Each sensor has three of these, so 60,000 a year. The part carries a capacitance signal from a ceramic cell up to a circuit board.

Measure from the cell's upper face. The cell has a 0.7 mm hole, 3 mm deep, at 8.8 mm from the axis; a printed land lies at its bottom, and conductive epoxy will fill it. The board's underside is 1.6 mm above the cell. The board is 0.8 mm thick, and its 0.7 mm plated hole lies on the same radial line at 6.6 mm from the axis. The joint there is soldered from above.

Cell and board are held separately. They shift slightly against each other with heat, vibration and the closing of the housing, and neither joint should feel it.

A straight, stiff link would pass every shift into its joints, so I use the 2.2 mm offset between the holes as a spring. The part is 0.4 mm copper wire, jogged, cut off and tinned for soldering. It bends easily and has 0.15 mm round it in both holes.

The lower leg reaches 2.7 mm into the cell, which leaves 0.3 mm for epoxy between wire and land. The jog runs 0.8 mm above the cell, halfway to the board, with 0.6 mm clear of each. Its two bends have a 0.6 mm radius at the wire's centre, one and a half times the diameter, and 1 mm stays straight between them. The upper leg passes the board and stands 0.6 mm proud for the solder.

The part in OpenSCAD (millimetres):

```openscad
// Cell lead. z = 0 at its lower end, 2.7 mm below the cell's upper face; the jog runs along -x, toward the sensor's axis.

$fn = 96;

LEAD_D = 0.4;
LEAD_DEPTH = 2.7;
LEAD_JOG = 2.2;  // the jog yields between cell and board
LEAD_BEND = 0.6;
LEAD_TAIL = 0.6;
BOARD_T = 0.8;
BOARD_LIFT = 1.6;  // from the cell's upper face to the board's underside
LEAD_LOWER = LEAD_DEPTH + BOARD_LIFT / 2;
LEAD_UPPER = BOARD_LIFT / 2 + BOARD_T + LEAD_TAIL;

// Sweeps a round wire along stations [x, z, tilt] in the XZ plane.
module wire(path, d) {
    n = $fn;
    last = len(path) - 1;
    points = [
        for (p = path, j = [0 : n - 1])
            let (a = 360 * j / n, u = d / 2 * cos(a))
                [p[0] + u * cos(p[2]), d / 2 * sin(a), p[1] + u * sin(p[2])]
    ];
    sides = [
        for (i = [0 : last - 1], j = [0 : n - 1])
            let (k = (j + 1) % n)
                [i * n + j, (i + 1) * n + j, (i + 1) * n + k, i * n + k]
    ];
    bottom = [for (j = [0 : n - 1]) j];
    top = [for (j = [n - 1 : -1 : 0]) last * n + j];
    polyhedron(points = points, faces = concat([bottom], sides, [top]), convexity = 4);
}

steps = $fn / 4;  // per quarter bend

lower_bend = [
    for (i = [0 : steps])
        let (t = 90 * i / steps)
            [LEAD_BEND * (cos(t) - 1), LEAD_LOWER + LEAD_BEND * (sin(t) - 1), t]
];
upper_bend = [
    for (i = [0 : steps])
        let (t = 90 - 90 * i / steps)
            [-LEAD_JOG + LEAD_BEND * (1 - cos(t)), LEAD_LOWER + LEAD_BEND * (1 - sin(t)), t]
];

wire(
    concat(
        [[0, 0, 0]],
        lower_bend,
        upper_bend,
        [[-LEAD_JOG, LEAD_LOWER + LEAD_UPPER, 0]]
    ),
    LEAD_D
);
```
